- The operator winds a lathe's cross slide in and out with this, many times an hour.
- Shaft: Ø20 journal with a 6 mm key, 18 long. It ends 29.8 mm beyond the face of a Ø40 sleeve, the datum.
- A Ø30 washer with an M8 screw in the shaft's end must clamp the part against that sleeve.
- A loose dial, Ø92 at its front with a Ø40 bore, sits round the sleeve, level with its face, and must not slide off.
- The grip, 98 long, has an M10 stem of 14 mm.
- Hand force up to 200 N.
- A handwheel turns nearby: keep within 120 mm of the axis.
- Gloved hands, coolant; 120 a year.

Hands need rounded shapes in a compact piece, and at this number a small sand casting gives them with little cutting. I use GJL-300, face and bore it, broach the keyway and polish the rest. Hands would also meet square edges on the arm and the boss, so these are rounded by 2 mm; the boss keeps a Ø26 flat for the grip.

The hub is 30 mm long, 0.2 more than the shaft, so the washer clamps the hub and not the shaft's end. At Ø66 it overlaps the dial's Ø40 bore and keeps the dial on.

The grip sits 62 mm out, in a Ø30 boss tapped through its 26 mm. The arm is 20 mm wide and 18 thick. In its plane of turning, 200 N at 62 mm bends it by 5.8 N m at the hub's edge, about 5 MPa. Pulled at the grip's middle, it is also twisted by 12.4 N m, about 9 MPa. The arm starts 8 mm off the sleeve's face, which leaves the dial's front free.

A ball, Ø30, ends the other arm and balances the boss; the grip's own weight stays unbalanced. Its tip is 81 mm from the axis, well clear of the handwheel.

CAD program (OpenSCAD, mm):

```openscad
// Cross crank.

$fn = 96;

eps = 0.01;

key = [6, 6, 3.5];  // DIN 6885: width, height, seat

hub_d = 66;
hub_height = 30;
hub_edge = 4;
bore_d = 20;

arm_width = 20;
arm_z = [8, 26];
arm_reach = 62;

boss_d = 30;
boss_z = [4, 30];
pin_d = 10;

ball_r = 15;
ball_at = [-66, 0, 17];

edge_r = 2;  // arm and boss, where hands meet them


// A round piece along Z with both ends chamfered.
module stepped(d, height, edge) {
    r = d / 2;
    rotate_extrude()
        polygon([
            [0, 0], [r - edge, 0], [r, edge],
            [r, height - edge], [r - edge, height], [0, height]
        ]);
}

// A section, centred on its width, with rounded corners.
module rounded_section(width, z) {
    side = width / 2 - edge_r;
    hull()
        for (u = [-side, side], v = [z[0] + edge_r, z[1] - edge_r])
            translate([u, v]) circle(r = edge_r);
}

module keyed_bore(d, z0, z1) {
    width = key[0];
    height = key[1];
    deep = key[2];
    translate([0, 0, z0 - eps]) {
        cylinder(d = d, h = z1 - z0 + 2 * eps);
        translate([0, -width / 2, 0])
            cube([d / 2 + height - deep + 0.3, width, z1 - z0 + 2 * eps]);
    }
}

module cross_crank_casting() {
    stepped(hub_d, hub_height, hub_edge);
    // The arm's ends lie inside the ball and the boss.
    translate([-arm_reach, 0, 0])
        rotate([90, 0, 90])
            linear_extrude(2 * arm_reach)
                rounded_section(arm_width, arm_z);
    // Half of the boss's section is revolved.
    translate([arm_reach, 0, 0])
        rotate_extrude()
            intersection() {
                rounded_section(boss_d, boss_z);
                square(2 * boss_d);
            }
    translate(ball_at) sphere(ball_r);
}


difference() {
    cross_crank_casting();
    keyed_bore(bore_d, 0, hub_height);
    translate([arm_reach, 0, boss_z[0] - eps])
        cylinder(d = pin_d, h = boss_z[1] - boss_z[0] + 2 * eps);
}
```
